- Outer tube of the exchangeable tip of a dental syringe: carries air round a central water tube into the mouth.
- Datum: its inner end; distances run toward the mouth.
- Holder: bore 3.9 mm with a 118 degree drill cone that the inner end rests on; the holder's nose ends at 15.6.
- O-ring at 6.95: cord 1 mm, in a groove 5.3 mm across.
- Lock: three 2 mm balls at 10.3, centres held 2.55 to 2.6 mm from the axis; the tip must turn under them.
- Water tube: 1.7 mm outside, to be held firmly at both ends with at least 0.9 mm² left for air.
- Reach: 60 mm or more beyond the nose, the end turned 25 to 35 degrees aside.
- Loads: 30 N pull; 5 N sideways at the mouth without a lasting bend.
- Steam at 138 °C after each patient.
- The user should see that it is fully in.
- 5,000 a year.

Steam and the cheek load together lead to cold-drawn stainless 304 tube, 3.7 x 0.75 mm. The O-ring is squeezed 20 percent on it.

The locking groove is 0.3 mm deep and leaves 0.45 mm of wall. The 5 N acts 74 mm away, so the groove sees 370 N mm / 2.2 mm³ = 170 MPa. Annealed tube would yield at little more, which is why the tube is bent cold and never annealed. A 0.5 mm flat in the groove lets the balls drop in despite scatter in length.

A second, shallow groove at 16 shows just above the nose when the tip is home.

Each end is swaged to a dome, which is kind to the cheek and finds the holder's bore. The swage also closes three ribs, 0.6 mm wide and 2 mm long, on the water tube, leaving 1.1 mm² for air. Both tubes are then bent together, 30 degrees at 12 mm radius, about three diameters.

The model, in FreeCAD:

```python
"""Tip tube; z runs toward the mouth, and the inner end lies at z = 25.7 (TIP_FOOT), not at 0."""

import math

import FreeCAD as App
import Part
from FreeCAD import Vector

SOCKET_FLOOR = 23.7
BALL_D = 2
BALL_Z = 36
TIP_D = 3.7
TIP_CORNER = 91
TIP_LEG = 22
TIP_BEND = 30
TIP_BEND_R = 12
TIP_WALL, TIP_FOOT = 0.75, SOCKET_FLOOR + 2
LOCK_GROOVE_DEPTH, LOCK_FLAT = 0.3, 0.5  # the groove's flat lets the balls drop in whatever the scatter of the lengths
SEATING_Z, SEATING_D = 41.7, 3.2
TIP_ROUND_R, TIP_ROUND_LENGTH = 1.5, 1.05
TIP_END_D = TIP_D - 2 * (TIP_ROUND_R - math.sqrt(TIP_ROUND_R**2 - TIP_ROUND_LENGTH**2))
RIBS, RIB_WIDTH, RIB_LENGTH = 3, 0.6, 2  # the swage domes each end and closes ribs on the water tube; air passes between them
WATER_D = 1.7
X_AXIS, Z_AXIS = Vector(1, 0, 0), Vector(0, 0, 1)
MOUTH = (
    App.Placement(Vector(0, 0, TIP_CORNER), App.Rotation(X_AXIS, -TIP_BEND))
    * App.Placement(Vector(0, 0, TIP_LEG), App.Rotation())
)
LOCK_GROOVE_R = TIP_D / 2 - LOCK_GROOVE_DEPTH + BALL_D / 2


def bent_tube(d, wall, foot):
    bend = math.radians(TIP_BEND)
    tangent = TIP_BEND_R * math.tan(bend / 2)
    bend_start = Vector(0, 0, TIP_CORNER - tangent)
    bend_middle = bend_start + Vector(0, TIP_BEND_R * (1 - math.cos(bend / 2)), TIP_BEND_R * math.sin(bend / 2))
    bend_end = Vector(0, tangent * math.sin(bend), TIP_CORNER + tangent * math.cos(bend))
    path = Part.Wire([
        Part.makeLine(Vector(0, 0, foot), bend_start),
        Part.Arc(bend_start, bend_middle, bend_end).toShape(),
        Part.makeLine(bend_end, MOUTH.Base),
    ])
    outer, inner = (
        path.makePipeShell([Part.Wire(Part.makeCircle(r, Vector(0, 0, foot)))], True, False)
        for r in (d / 2, d / 2 - wall)
    )
    return outer.cut(inner)


def tip_grooves():
    r = BALL_D / 2
    left, right = LOCK_GROOVE_R - r, LOCK_GROOVE_R + r
    low, high = BALL_Z - LOCK_FLAT / 2, BALL_Z + LOCK_FLAT / 2
    slot = Part.Wire([
        Part.makeLine(Vector(right, 0, low), Vector(right, 0, high)),
        Part.Arc(Vector(right, 0, high), Vector(LOCK_GROOVE_R, 0, high + r), Vector(left, 0, high)).toShape(),
        Part.makeLine(Vector(left, 0, high), Vector(left, 0, low)),
        Part.Arc(Vector(left, 0, low), Vector(LOCK_GROOVE_R, 0, low - r), Vector(right, 0, low)).toShape(),
    ])
    lock = Part.Face(slot).revolve(Vector(0, 0, 0), Z_AXIS, 360)
    seating = Part.makeTorus((SEATING_D + BALL_D) / 2, r, Vector(0, 0, SEATING_Z))
    return [lock, seating]


round_start = Vector(TIP_D / 2, 0, TIP_ROUND_LENGTH)
round_end = Vector(TIP_END_D / 2, 0, 0)
half_angle = math.asin(TIP_ROUND_LENGTH / TIP_ROUND_R) / 2
round_middle = round_start + Vector(
    -TIP_ROUND_R * (1 - math.cos(half_angle)), 0, -TIP_ROUND_R * math.sin(half_angle)
)
dome_profile = Part.Wire([
    Part.Arc(round_start, round_middle, round_end).toShape(),
    *Part.makePolygon([
        round_end,
        Vector(TIP_END_D / 2, 0, -1),
        Vector(TIP_D, 0, -1),
        Vector(TIP_D, 0, TIP_ROUND_LENGTH),
        round_start,
    ]).Edges,
])
dome = Part.Face(dome_profile).revolve(Vector(0, 0, 0), Z_AXIS, 360)

water_tube = Part.makeCylinder(WATER_D / 2, RIB_LENGTH)
rib = Part.makeBox(
    TIP_WALL, RIB_WIDTH, RIB_LENGTH, Vector((WATER_D - TIP_WALL) / 2, -RIB_WIDTH / 2, 0)
).cut(water_tube)
ribs = [rib.rotated(Vector(0, 0, 0), Z_AXIS, 180 + i * 360 / RIBS) for i in range(RIBS)]

tip = bent_tube(TIP_D, TIP_WALL, TIP_FOOT).cut(tip_grooves())
for end in (
    App.Placement(Vector(0, 0, TIP_FOOT), App.Rotation()),
    MOUTH * App.Placement(Vector(0, 0, 0), App.Rotation(X_AXIS, 180)),
):
    matrix = end.toMatrix()
    tip = tip.cut(dome.transformed(matrix))
    tip = tip.fuse([r.transformed(matrix) for r in ribs])

result = tip.removeSplitter()
Part.show(result)
```
